One conductor has to carry 150 A at about 36 kHz from a terminal back to the first turn of a transformer's secondary, inside the barrel of a hand tool.

Distances run back from the terminal's rear face, radii from the barrel's axis. The terminal has an M4 thread at radius 10.4, and the screw has a 9 mm spring washer. The winding's taped surface is at radius 17.8, in line with that screw; its first turn, where the joint is soldered, lies from 70.7 to 79.1 mm. The ferrite core has a flat side 8.15 mm from the axis, and the line from the axis to the screw stands 42° from that side's normal. The barrel's inside radius is 21.3 at its tightest. Neither core nor barrel may be touched. Fan air passes, and the joint must stay sound when warm. 3,000 a year.

Copper is the obvious metal for 150 A, and tin lets it solder easily and keeps the screwed joint clean. The bar is laser cut from 1.5 mm sheet and bent once, with an inside radius of one thickness.

A round-ended foot with a 4.3 mm hole lies on the terminal. From there the bar turns back and runs flat along radius 17.8, ending 79.1 mm from the terminal, so that it covers the whole width of the first turn for soldering.

At 36 kHz current flows only in the outer 0.35 mm or so, which makes width worth more than thickness. I take 11 mm. That leaves about 1.4 mm to the core's side and 1.2 mm to the barrel at the tightest place. With about 8.3 mm² in use, the bar loses some 4 W, which the passing air can carry off.

CAD program (build123d, mm):

```python
"""Bus bar. x runs back along the barrel's axis, with the terminal's rear face at x = 48.5 (TERMINAL_END); z points from the axis to the screw."""

from build123d import *

NOSE_PLATE = 4
TERMINAL_L = 42
FACE_T = 2.5
PORT_R = 10.4
TERMINAL_X = NOSE_PLATE + FACE_T
BAR_W, BAR_T, BAR_HOLE = 11, 1.5, 4.3
CORE_X = 136
FORMER_L = 35.6
CHEEK = 1
WINDING_R = 17.8
WINDING_L = FORMER_L - 2 * CHEEK
SECONDARY_TURNS = 4
WINDING_END = CORE_X + WINDING_L / 2
BAR_ENDS = {1: WINDING_END - WINDING_L + WINDING_L / SECONDARY_TURNS, -1: WINDING_END}  # x of a bar's end: 1 on the first turn, as here, and -1 on the last
TERMINAL_END = TERMINAL_X + TERMINAL_L


def folded(points, t, r, plane=Plane.XY):
    """The section of a strip of thickness t, bent along a middle line with the inside radius r."""
    with BuildSketch(plane, mode=Mode.PRIVATE) as section:
        with BuildLine():
            FilletPolyline(*points, radius=r + t / 2)
        trace(line_width=t)
    return section.sketch


def rod(d, at, along, length):
    return Solid.make_cylinder(d / 2, length, Plane(at, z_dir=along))


side = 1

x, z = TERMINAL_END + BAR_T / 2, WINDING_R + BAR_T / 2
with BuildPart() as bar:
    extrude(folded([(x, PORT_R), (x, z), (BAR_ENDS[side], z)], BAR_T, BAR_T, Plane.XZ), BAR_W / 2, both=True)
    with BuildSketch(Plane.YZ.offset(TERMINAL_END)), Locations((0, PORT_R)):
        Circle(BAR_W / 2)
    extrude(amount=BAR_T)
    add(rod(BAR_HOLE, (TERMINAL_END, 0, PORT_R), (1, 0, 0), BAR_T), mode=Mode.SUBTRACT)

result = bar.part
```
